Close the back of a hollow gear reducer and carry the rear end of its input shaft. The datum is the rear face of the fixed bearing ring; "behind" is away from the gear.

- Against the datum lies a flexible gear's brim, 2 mm thick. Ring and brim are both 110 mm across and must be centred on each other. The ring's last 3 mm are free outside.
- Inside 90 mm the flexible gear is a thin diaphragm that must not be touched: 0.22 mm, flush with the brim's front. Its barrel is 60 mm inside.
- Twelve M4 host bolts pass on 102 mm, from 0 degrees; angles run clockwise seen from behind. The ring has four M3 threads on 102 mm, from 10 degrees, and a 3 mm pin on 100 mm at 75 degrees that stands out 4 mm.
- Shaft bearing: 40 x 52 x 7, from 3.5 mm behind the datum to 3.5 mm in front, with up to 410 N of thrust rearward.
- Shaft seal: 38 x 44 x 3.
- Grease-tight. 2,000 a year.

The shaft must run true to the ring, so one turned part in C45 carries both the centring lip and the bearing seat.

The lip is 110.02 mm inside and 2 mm thick. It reaches over the brim and 2.5 mm onto the ring, and so centres all three. Inside it a flat floor clamps the brim and leaves about 1.8 mm of air behind the diaphragm.

The bearing reaches into the flexible gear, so its seat is in a 57 mm hub: 2.5 mm of wall round the bearing and 1.5 mm of air to the barrel. A shoulder takes the thrust on the outer race, and a 0.4 mm relief keeps the rib clear of the inner one. The seal's seat is behind it.

The plate is 4.5 mm thick at the bolts, enough to sink M3 heads 3.2 mm. The pin enters a blind hole, which shuts it in. An O-ring groove from 92 to 95 mm seals inside the bolts.

The part in build123d (millimetres):

```python
"""Hollow 25 rear plate. The brief's datum, the ring's rear face, is z = -17; behind it is toward -z."""

import math
from dataclasses import dataclass
from build123d import *

EDGE = 0.3  # usual chamfer
FIT = 0.02  # play of a pilot in its H7 bore
PITCH = {2: 0.4, 2.5: 0.45, 3: 0.5, 4: 0.7, 5: 0.8, 6: 1, 8: 1.25}  # ISO metric coarse
CLEARANCE = {2: 2.4, 2.5: 2.9, 3: 3.4, 4: 4.5, 5: 5.5, 6: 6.6}  # ISO 273
DRILL_POINT = 140
GROOVE_W = 1.5
GROOVE_DEPTH = 0.8
PRESSURE_ANGLE = 25
TOOTH_DEPTH = 1.35
ROOT_CLEARANCE = 0.1
TOOTH_THINNING = 0.3
MOUTH_TAPER = 1.1  # toward the mouth the teeth drop a tenth more than the sprung cup flares
TIP_GAP = 0.01  # between the tips of the relaxed gears
ROLLER_PLAY = 0.01  # graded rollers take it up to a light preload
PIN_STANDS, PIN_PLAY = 4, 0.1  # a plug's pin stands out: it clocks what is screwed on, and can be drawn
RELIEF_W, RELIEF_DEPTH = 0.9, 0.2  # grinding relief at the root of a track
PLUG_SET_BACK = 0.1  # a plug's flanks lie behind the ring's, so that it never stands in the rollers' way


@dataclass
class Holes:
    """A circle of like holes, drilled from level z to level end."""

    name: str
    count: int
    circle: float
    first: float  # angle of the first hole
    d: float
    z: float
    end: float
    kind: str = "plain"  # plain, tapped or reamed
    blind: bool = False
    edge: float = 0.2  # chamfer at the mouth
    far_edge: float = 0  # and where it comes out
    sink: tuple = ()  # counterbore: diameter, depth

    def __post_init__(self):
        self.way = math.copysign(1, self.end - self.z)
        self.depth = abs(self.end - self.z)
        self.drill_d = round(self.d - PITCH[self.d], 2) if self.kind == "tapped" else self.d
        self.drill_depth = self.depth + {"plain": 0, "reamed": 1, "tapped": 2 * PITCH.get(self.d, 0)}[self.kind] * self.blind
        self.point = self.drill_d / 2 / math.tan(math.radians(DRILL_POINT / 2))

    def places(self, z=0):
        return [Pos(0, 0, z) * place for place in PolarLocations(self.circle / 2, self.count, self.first)]


@dataclass
class Gearing:
    """Flexspline, rigid gear and wave bearing of one frame size."""

    teeth: int  # the rigid gear has two more
    module: float
    bore: float  # of the flexspline, a sliding fit on the wave bearing
    rim: float  # metal under the teeth
    wall: float  # of the barrel
    web: float  # of the diaphragm, which is thinner because it bends most
    cam_d: float  # mean diameter of the oval
    width: float  # of the wave bearing
    ball: float
    length: float  # from mouth to diaphragm
    inset: float  # from mouth to wave bearing
    back_taper: float = 0.5  # behind the balls the teeth rise by this share of what the cup falls away

    def __post_init__(self):
        self.rise = self.module  # of the oval above its mean radius
        self.balls_at = self.inset + self.width / 2  # from the mouth; the teeth have their nominal sizes there
        self.flare = self.rise / (self.length - self.balls_at)  # slope of the sprung wall, which hinges at the diaphragm
        self.root_d = self.bore + 2 * self.rim
        self.tip_d = self.root_d + 2 * round(TOOTH_DEPTH * self.module, 2)
        self.flank_d = self.tip_d - 2 * self.rise  # the rigid gear's tips reach down to it
        self.mouth_tip_d = round(self.tip_d + 2 * self.lift(0), 2)
        self.barrel_d = self.bore + 2 * self.wall
        self.ring_tip_d = self.tip_d + 2 * TIP_GAP
        self.ring_root_d = self.tip_d + 2 * round(self.rise + ROOT_CLEARANCE * self.module, 2)
        self.shift = (self.root_d / self.module - self.teeth + 2.5) / 2
        self.ball_circle = (self.bore + self.cam_d) / 2
        self.shoulder_d = self.cam_d + 0.4 * self.ball  # behind the inner race
        self.lip_d = self.ball_circle + 0.2 * self.ball  # retains the cage
        self.bend = 0.03 * self.bore  # radius between barrel and diaphragm

    def lift(self, s):
        """How far the teeth lie outside their nominal place, s from the mouth. Sprung into mesh, they then lie level and bear across their face."""
        return self.flare * (s - self.balls_at) * (MOUTH_TAPER if s < self.balls_at else self.back_taper)

    def tooth(self, d):
        """Thickness of a flexspline tooth at diameter d, over the balls. Its flank is the involute's chord."""
        foot, head = self.involute_tooth(self.flank_d), self.involute_tooth(self.tip_d)
        return foot + (head - foot) * (d - self.flank_d) / (self.tip_d - self.flank_d)

    def involute_tooth(self, d):
        involute = lambda a: math.tan(a) - a
        angle, pitch_d = math.radians(PRESSURE_ANGLE), self.module * self.teeth
        at_pitch = self.module * (math.pi / 2 + 2 * self.shift * math.tan(angle) - TOOTH_THINNING)
        return d * (at_pitch / pitch_d + involute(angle) - involute(math.acos(pitch_d * math.cos(angle) / d)))


@dataclass
class Track:
    """The 90 degree track of a crossed roller bearing. It is a full complement: less than one roller's room stays free."""

    d: float
    z: float
    roller: float
    count: int
    gap: float = 1  # between the rings

    def __post_init__(self):
        self.inner_d, self.outer_d = round(self.d - self.gap, 1), round(self.d + self.gap, 1)
        self.depth = (self.roller + ROLLER_PLAY) / math.sqrt(2)  # from a roller's middle to the root
        self.plug_depth = self.depth + PLUG_SET_BACK * math.sqrt(2)  # and to the root in a filling plug

    def flank(self, side, way):
        """Mouth and root of one flank. side: 1 in the outer ring, -1 in the inner; way: 1 above the middle, -1 below."""
        return [(self.outer_d if side > 0 else self.inner_d, self.z + way * (self.depth - self.gap / 2)), (self.d + side * (2 * self.depth - RELIEF_W), self.z + way * RELIEF_W / 2)]

    def groove(self, side, way):
        """Both flanks and the relief between them, starting on the side way."""
        relief = [(self.d + side * 2 * (self.depth + RELIEF_DEPTH), self.z + k * way * RELIEF_W / 2) for k in (1, -1)]
        return self.flank(side, way) + relief + self.flank(side, -way)[::-1]

    def places(self, first=0):
        tilts = [Rot(0, 45 * (-1) ** k, 0) for k in range(self.count)]
        return [Pos(0, 0, self.z) * place * tilt for place, tilt in zip(PolarLocations(self.d / 2, self.count, first), tilts)]


def stand(at, swing, tilt, clock):
    return Pos(*at) * Rot(0, 0, swing) * Rot(tilt, 0, 0) * Rot(0, 0, clock)


class HOLLOW:
    """Hollow unit, size 25, 101 : 1 with the hat held. z = 0 is the outer ring's face; the output lies toward +z."""

    name, rated, peak = "Hollow 25", 67, 157
    body_d, body_edge, ring_z = 110, 0.8, -17  # h7, for the host's bore
    fixing_circle, fixing_count, fixing_screw = 102, 12, 4
    seal, seal_z = (85, 94, 4), -4
    track = Track(d=86.5, z=-10, roller=5, count=54, gap=1.5)
    fill_d, fill_angle, puller, pin_circle, pin = 8, 75, 3, 100, (3, 18)
    inner_bore, inner_z, inner_back_z = 67, 1, -15.5
    out_circle, out_count, out_screw, out_thread = 78, 16, 4, 6
    spline_z = 9
    teeth_z, recess_z, spline_groove_d = -3.5, 6.5, 68.5
    plate_d, plate_z, boss_d, face_z = 89.5, 16.5, 64.5, 21  # h7, for the driven link
    join_count, join_screw, join_sink, join_thread = 4, 3, (6, 3.2), 6.5
    front_length, rear_length, rear_first = 18, 8, 10
    mouth_z, brim_bore, brim_z, brim_groove_d = 6.1, 90, -19, 92
    knee, knee_wall, thinning_z = 1.3, 0.25, -8  # the hat's barrel thins toward its knee
    rear_d, lip_z, lip_edge, rear_z = 114, -14.5, 0.4, -23.5
    rear_boss_d, rear_boss_z, rear_hub_d = 78, -25, 57
    bearing, front_bearing_z, rear_bearing_z = (40, 52, 7), 7.5, -20.5  # 6808
    journal_d = 40.01  # k5
    wave_washer, washer_room = (51.6, 45, 0.7, 1.5, 4), 1.2  # outside, bore (clear of the inner ring), sheet, height at 140 N, waves; in its room it preloads both bearings with 200 N and holds the shaft against reversed thrust
    bearing_ball, bearing_balls = 3, 28
    shaft_seal, seal_land = (38, 44, 3), 3.2
    shaft_bore, shaft_end_z = 29.5, -34.5
    end_circle, end_count, end_screw, end_thread = 33.5, 6, 2.5, 6
    waist_d, cam_z, cam_back_z = 43, 5.8, -5.2
    track_grease, gear_grease, teeth_grease = 5, 20, 8  # grams: rollers; inside the hat; teeth and the room outside the hat
    gear = Gearing(teeth=200, module=0.3, bore=60, rim=0.55, wall=0.4, web=0.22, cam_d=45, width=9, ball=6, length=mouth_z - ring_z, inset=mouth_z - cam_z)
    ratio = gear.teeth // 2 + 1
    frame = stand((61.5, 132, 54.1), -37, 39.5, 33)
    wave_angle = 34
    wave, output = frame * Rot(0, 0, wave_angle), frame * Rot(0, 0, (360 * 10 + 2 * wave_angle) / (gear.teeth + 2))


def half_section(outline):
    """Sketch for a revolve about z. Corners are (diameter, z), then a chamfer or a negative radius."""
    with BuildSketch(Plane.XZ) as section:
        with BuildLine():
            Polyline(*[(d / 2, z) for d, z, *_ in outline], close=True)
        make_face()
        for d, z, edge in sorted((corner for corner in outline if len(corner) > 2), key=lambda corner: -corner[2]):
            corner = section.vertices().sort_by_distance((d / 2, z, 0))[0]
            (chamfer if edge > 0 else fillet)(corner, abs(edge))
    return section.sketch


def hole_shape(h):
    """What spot drill, drill, counterbore and tap take out of one hole."""
    wall = [(h.sink[0], 0), (h.sink[0], h.sink[1]), (h.d, h.sink[1])] if h.sink else [(h.d + 2 * h.edge, 0), (h.d, h.edge)]
    if h.far_edge:
        wall += [(h.d, h.depth - h.far_edge), (h.d + 2 * h.far_edge, h.depth), (0, h.depth)]
    elif h.blind:
        wall += [(h.d, h.depth), (h.drill_d, h.depth)] * (h.kind == "tapped") + [(h.drill_d, h.drill_depth), (0, h.drill_depth + h.point)]
    else:
        wall += [(h.d, h.depth), (0, h.depth)]
    with BuildPart() as hole:
        revolve(half_section([(d, h.z + h.way * depth) for d, depth in [(0, 0), *wall]]), axis=Axis.Z)
    return hole.part


def drill(patterns):
    """Cuts circles of holes into the part that is being built."""
    for holes in patterns:
        shape = hole_shape(holes)
        with PolarLocations(holes.circle / 2, holes.count, holes.first):
            add(shape, mode=Mode.SUBTRACT)


def face_groove(inside, outside, z, floor_z):
    return half_section([(inside, z), (outside, z), (outside, floor_z), (inside, floor_z)])


def o_ring_groove(inside, z, way):
    return inside, inside + 2 * GROOVE_W, z, z + way * GROOVE_DEPTH


def clocking_hole(u, z, end=None):
    """Takes the standing end of the plug's pin; without an end level it is blind and shuts the pin in."""
    return Holes("clocking hole", 1, u.pin_circle, u.fill_angle, u.pin[0] + PIN_PLAY, z, end or u.ring_z - PIN_STANDS - 0.2, blind=not end, edge=EDGE)


def fixing_holes(u, z, end):
    return Holes("fixing holes", u.fixing_count, u.fixing_circle, 0, CLEARANCE[u.fixing_screw], z, end)


def rear_screw_holes(z, end, u=HOLLOW, **more):
    return Holes("rear screw holes", u.join_count, u.fixing_circle, u.rear_first, u.join_screw if "kind" in more else CLEARANCE[u.join_screw], z, end, **more)


def plate_bore(face_z, shoulder_z, mouth_z, u=HOLLOW):
    """Outline through an end plate, from its outer face: seal seat, rib, relief and bearing seat."""
    way, seal_d, seat_d = math.copysign(1, mouth_z - face_z), u.shaft_seal[1], u.bearing[1]
    seal_z, relief_z, rib_d, relief_d = face_z + way * u.seal_land, shoulder_z - way * 0.4, seal_d - 2.5, seat_d - 3
    return [
        (seal_d, face_z, 0.2), (seal_d, seal_z), (rib_d, seal_z), (rib_d, relief_z), (relief_d, relief_z),
        (relief_d, shoulder_z), (seat_d, shoulder_z), (seat_d, mouth_z, EDGE),
    ]


def rear_plate_outline(u=HOLLOW):  # its lip centres the hat and the plate on the outer ring
    hub_z, lip_d = u.rear_bearing_z + u.bearing[2], u.body_d + FIT
    return [
        (u.rear_hub_d, hub_z, 0.5), (u.rear_hub_d, u.brim_z), (lip_d, u.brim_z), (lip_d, u.lip_z, u.lip_edge), (u.rear_d, u.lip_z, 0.5),
        (u.rear_d, u.rear_z, 0.5), (u.rear_boss_d + 3, u.rear_z), (u.rear_boss_d, u.rear_boss_z), *plate_bore(u.rear_boss_z, u.rear_bearing_z, hub_z),
    ]


def rear_plate_holes(u=HOLLOW):
    return [fixing_holes(u, u.rear_z, u.brim_z), rear_screw_holes(u.rear_z, u.brim_z, sink=u.join_sink), clocking_hole(u, u.brim_z)]


def rear_plate_grooves(u=HOLLOW):
    return [o_ring_groove(u.brim_groove_d, u.brim_z, -1)]


with BuildPart() as plate:
    revolve(half_section(rear_plate_outline()), axis=Axis.Z)
    revolve(face_groove(*rear_plate_grooves()[0]), axis=Axis.Z, mode=Mode.SUBTRACT)
    drill(rear_plate_holes())

result = plate.part
```
